- Closes an unused mounting seat on a robot's forearm. Customers remove it to fit a hose bracket.
- The seat is a flat milled on a painted aluminium collar, Ø136 and 23 mm long. It lies 65 mm from the collar's axis, so the flat measures 40 across by 23 along.
- Two M4 threads, 8.5 deep, lie 28 mm apart across the flat and 6.5 mm from the collar's front edge.
- Behind the collar's rear edge, only 1 mm away, is a fixed casting past which the forearm turns. Nothing may stick out there.
- No load; coolant mist and the odd knock.
- Quantity: 300 a year.

A flat seat without load needs only a flat plate. It is laser-cut from 3 mm mild steel, which shrugs off knocks, then tumbled to take off the sharp edges, and painted.

The plate is 42 × 22 mm. Across the flat it laps the 40 mm by 1 mm at each end, so no bare aluminium shows there. Along the collar it stays half a millimetre inside both edges, which leaves 1.5 mm to the fixed casting.

The two 4.5 mm holes lie 28 apart and 5 mm off the plate's middle line, as the threads do. Fitted the wrong way round, the plate would stick out past the collar, so a mistake is seen at once.

The model, in build123d:

```python
"""Root cover. It covers the seat for a hose bracket."""

import math
from build123d import *

CLEAR = {3: 3.4, 4: 4.5, 5: 5.5, 6: 6.6, 8: 9, 10: 11, 12: 13, 14: 15.5, 16: 18}
SHEET = 3.04
ROOT_COVER = (22, 42)
ROOT_COVER_HOLES = [(-5, -14), (-5, 14)]
X, Y, Z = Vector(1, 0, 0), Vector(0, 1, 0), Vector(0, 0, 1)
WAYS = {"X": X, "Y": Y, "Z": Z}
CENTRE = [(0, 0)]
CUT = Mode.SUBTRACT


def spot(axis, at, level):
    """The point at this level along the axis; at gives its other two coordinates."""
    point = list(at)
    point.insert("XYZ".index(axis), level)
    return Vector(*point)


def across(axis, level):
    return {"X": Plane.YZ.offset(level), "Y": Plane.XZ.offset(-level), "Z": Plane.XY.offset(level)}[axis]


def rod(axis, d, start, end, at=CENTRE, mode=Mode.ADD, draft=0.0):
    """Round bosses or holes along an axis; with draft they narrow toward their end."""
    length, up = abs(end - start), (Align.CENTER, Align.CENTER, Align.MIN)
    with Locations(*[Plane(spot(axis, p, start), z_dir=WAYS[axis] * (end - start)) for p in at]):
        if draft:
            Cone(d / 2, d / 2 - length * math.tan(math.radians(draft)), length, align=up, mode=mode)
        else:
            Cylinder(d / 2, length, align=up, mode=mode)


def pad(axis, start, end, sketch, mode=Mode.ADD, draft=0.0):
    """Extrudes a sketch along an axis, from one level to another."""
    way = WAYS[axis] * math.copysign(1, end - start)
    faces = [face if face.normal_at().dot(way) > 0 else -face for face in (across(axis, start) * sketch).faces()]
    return extrude(faces, amount=abs(end - start), dir=way, taper=draft, mode=mode)


def rounded(size, r, at=CENTRE):
    with BuildSketch() as sketch:
        with Locations(*at):
            RectangleRounded(*size, r)
    return sketch.sketch


with BuildPart() as cover:
    pad("Z", 0, SHEET, rounded(ROOT_COVER, 1))
    rod("Z", CLEAR[4], 0, SHEET, ROOT_COVER_HOLES, CUT)

result = cover.part
```
